- Job: close the lowest part of a robot column's open front, so that fingers and dropped screws stay out of the electronics behind it.
- Datum: top of the base plate, on the column's centre line; y is measured back from the column's front face.
- The opening is 100 mm wide. Its lips are 6 mm thick, and a fixed strip in the middle reaches back to y 10.
- Screw bosses inside the column leave 112 mm of width.
- A deck crosses behind at y 13.5, with its top at 163 mm.
- Base plate: two M4 threads at x ±42, y 23. A circuit board begins at y 33.
- It is fitted before the column is lowered over it.
- Load: a hand's push from in front. Dry indoor air.
- 300 a year.

There are 3.5 mm between the strip's back and the deck's edge, so the cover has to be thin sheet. I laser-cut it from 1.9 mm 5052, which bends without cracking at a 2 mm inside radius, and anodise it dark.

One bend makes an 18 mm foot with two 4.5 mm holes. The screws go in from above while the base is still open. The foot ends 4 mm short of the circuit board.

The wall is 108 mm wide. It overlaps the opening by 4 mm on each side and clears the bosses by 2 mm. Its outer face lies 1 mm behind the strip.

The upper edge has no screws. It ends level with the deck's top and 0.6 mm in front of its edge, so a push bends the sheet only until the deck backs it.

The part in CadQuery (millimetres):

```python
"""Front cover. Its outer face is at y = 0, which is 11 mm behind the column's front face; z = 0 is the top of the base plate."""

import cadquery as cq

CLEAR = {3: 3.4, 4: 4.5, 5: 5.5, 6: 6.6, 8: 9}
SHEET_T = 1.9
SHEET_R = 2
BASE_T = 15
DECK_Z = 178
FOOT_L = 18  # from the wall's outer face
COVER_W = 108
COVER_H = DECK_Z - BASE_T
COVER_FEET = [(-42, 12), (42, 12)]


def sheet_wall(width, height, foot, holes, m):
    """An upright sheet with a foot bent inward."""
    wall = (
        cq.Workplane("YZ")
        .polyline([(0, 0), (foot, 0), (foot, SHEET_T), (SHEET_T, SHEET_T), (SHEET_T, height), (0, height)])
        .close()
        .extrude(width / 2, both=True)
        .edges(cq.selectors.NearestToPointSelector((0, 0, 0)))
        .fillet(SHEET_R + SHEET_T)
        .edges(cq.selectors.NearestToPointSelector((0, SHEET_T, SHEET_T)))
        .fillet(SHEET_R)
    )
    return wall.cut(cq.Workplane("XY").pushPoints(holes).circle(CLEAR[m] / 2).extrude(SHEET_T))


cover = sheet_wall(COVER_W, COVER_H, FOOT_L, COVER_FEET, 4)

result = cover
```
